- Outer cover of a small lab vehicle, 150 a year. People lift the vehicle by its long sides (20 N).
- Datum: floor under the middle; x rearward, y right, z up.
- Four pillars at x ±40, y ±38.5: 9 mm shoulders at z 105.5, 6 mm tips to z 107.5.
- Deck on top at z 109: 186 x 105, corners R10; its spigot, 2.3 in from the edge, reaches z 107.5.
- Front: flush 1 mm panes, 69.5 wide, z 70.25 to 108.75, lower corners R2.75. Lamps shine through at z 71 to 73.5; a camera at y -20, z 86 needs 22 x 20.
- Left: flush 1 mm panel, 32 x 27, R5.75, at x -37.3, z 67, before a charging coil; socket access 14 x 14.5 at x 28.4, z 53.4.
- Rear: finger access 22 x 16 at y -8, z 55.8.
- Wheels reach y ±49; the rear pair rocks, which adds up to 0.9 mm at the shell's lower edge.
- Must pass radio and the coil's field. Wiped with ethanol.

The cover must pass a magnetic field, so metal is out. Openings on three sides would need slides in a mould, too much tooling for 150 a year. I print it in tough resin and paint it against ethanol.

Walls are 2 mm, which leaves 1.5 mm beside the level wheels and about 0.6 mm beside a rocked one. The skirt ends 7 mm above the floor. An inner rim, 4 mm wide and 2 mm thick, stiffens the open top. Four lugs grow from it, with 6.5 mm holes over the pillars' tips. They lie between shoulder and deck, so the deck's screws pull on metal, and a lift on the shell's sides passes through the deck to the pillars.

The panes lie in rebates 1 mm deep, 0.25 mm larger at their edges. The side opening is 25.5 x 20.5 mm, which leaves a 3.5 mm ledge for adhesive all round. The lamp slot is 63 x 2.5 mm.

The model, in FreeCAD:

```python
"""Shell."""

import FreeCAD as App
import Part
from FreeCAD import Vector

BODY_L, BODY_W, BODY_R, WALL = 186, 105, 10, 2
SKIRT_Z, SHELL_TOP = 7, 109
RIM_W, RIM_T, LUG_W, LUG_HOLE = 4, 2, 12, 6.5  # inner rim, whose lugs hang the shell on the pillars
WINDOW_W = 70
STRIP_Z = 70
STRIP_R = 3
PANEL_X, PANEL_Z, PANEL_W, PANEL_H, PANEL_R = -37.3, 67, 32.5, 27.5, 6
PORT_X, PORT_Z, PORT_W, PORT_H, PORT_R = 28.4, 53.4, 14, 14.5, 3
PANE_T = 1
LAP = 3.5
STRIP_LAP = 1
SIGHT_W, SIGHT_H, LAMP_SLOT_H = 22, 20, 2.5  # openings behind window and light strip
SWITCH_Y = -8
SWITCH_MID = 2.2
FINGER_W = 22
FINGER_H = 16
SPIGOT = 1.5
RIM_Z = SHELL_TOP - SPIGOT - RIM_T
CORNER_R = 2
PCB_T = 1.6
SIDES = [(i, j) for i in (-1, 1) for j in (-1, 1)]
WHEEL_R = 20
AXLE_SEAT = 8
BASE_TOP = WHEEL_R - AXLE_SEAT
PILLAR_D = 9
PILLAR_X = 40
PILLAR_Y = 38.5
PILLARS = [(i * PILLAR_X, j * PILLAR_Y) for i, j in SIDES]
GUIDE_H = 10
STAGE_T = 12
UPRIGHT_T = 8
UPRIGHT_FACE = -STAGE_T / 2 - GUIDE_H
UPRIGHT_Y = UPRIGHT_FACE - UPRIGHT_T / 2
CAMERA_Z = 86
LONG_POST = 40
BOARD_Z = BASE_TOP + LONG_POST
BOARD_TOP = BOARD_Z + PCB_T


def rounded_block(w, h, r, t, x=0, y=0, z=0, plane=App.Placement()):
    """Block w by h with rounded corners, centred on x, y and rising t from z in the plane's frame."""
    box = Part.makeBox(w, h, t, Vector(x - w / 2, y - h / 2, z))
    corners = [e for e in box.Edges if e.BoundBox.ZLength > t / 2]
    return box.makeFillet(r, corners).transformed(plane.toMatrix())


yz = App.Rotation(Vector(1, 1, 1), 120)  # x along y, y along z, normal +x
front = App.Placement(Vector(-BODY_L / 2, 0, 0), yz)
back = App.Placement(Vector(BODY_L / 2, 0, 0), yz)
side = App.Placement(Vector(0, -BODY_W / 2, 0), App.Rotation(Vector(1, 0, 0), 90))
rim = WALL + RIM_W

height = SHELL_TOP - SKIRT_Z
shell = rounded_block(BODY_L, BODY_W, BODY_R, height, z=SKIRT_Z).cut(
    rounded_block(BODY_L - 2 * WALL, BODY_W - 2 * WALL, BODY_R - WALL, height, z=SKIRT_Z)
)

# rim and lugs
ring = rounded_block(BODY_L, BODY_W, BODY_R, RIM_T, z=RIM_Z).cut(
    rounded_block(BODY_L - 2 * rim, BODY_W - 2 * rim, BODY_R - rim, RIM_T, z=RIM_Z)
)
lug_y = PILLAR_Y + (LUG_W + RIM_W - PILLAR_D) / 2
lugs = [
    rounded_block(LUG_W, LUG_W + RIM_W, CORNER_R, RIM_T, i * PILLAR_X, j * lug_y, RIM_Z)
    for i, j in SIDES
]
holes = [Part.makeCylinder(LUG_HOLE / 2, RIM_T, Vector(x, y, RIM_Z)) for x, y in PILLARS]
ring = ring.multiFuse(lugs).removeSplitter().cut(holes)
shell = shell.fuse(ring).removeSplitter()

# rebate for window and light strip
shell = shell.cut(
    rounded_block(WINDOW_W, 2 * (SHELL_TOP - STRIP_Z), STRIP_R, PANE_T, 0, SHELL_TOP, plane=front)
)
shell = shell.cut([
    rounded_block(WINDOW_W - 2 * LAP, LAMP_SLOT_H, STRIP_LAP, WALL,
                  0, STRIP_Z + STRIP_LAP + LAMP_SLOT_H / 2, plane=front),
    rounded_block(SIGHT_W, SIGHT_H, STRIP_R, WALL, UPRIGHT_Y, CAMERA_Z, plane=front),
])

# rebate for the side panel
shell = shell.cut(
    rounded_block(PANEL_W, PANEL_H, PANEL_R, PANE_T, PANEL_X, PANEL_Z, -PANE_T, side)
)
shell = shell.cut([
    rounded_block(PANEL_W - 2 * LAP, PANEL_H - 2 * LAP, PANEL_R - LAP, WALL,
                  PANEL_X, PANEL_Z, -WALL, side),
    rounded_block(PORT_W, PORT_H, PORT_R, WALL, PORT_X, PORT_Z, -WALL, side),
])

# finger opening at the switch
shell = shell.cut(
    rounded_block(FINGER_W, FINGER_H, PORT_R, WALL, SWITCH_Y, BOARD_TOP + SWITCH_MID, -WALL, back)
)

result = shell.removeSplitter()
Part.show(result)
```
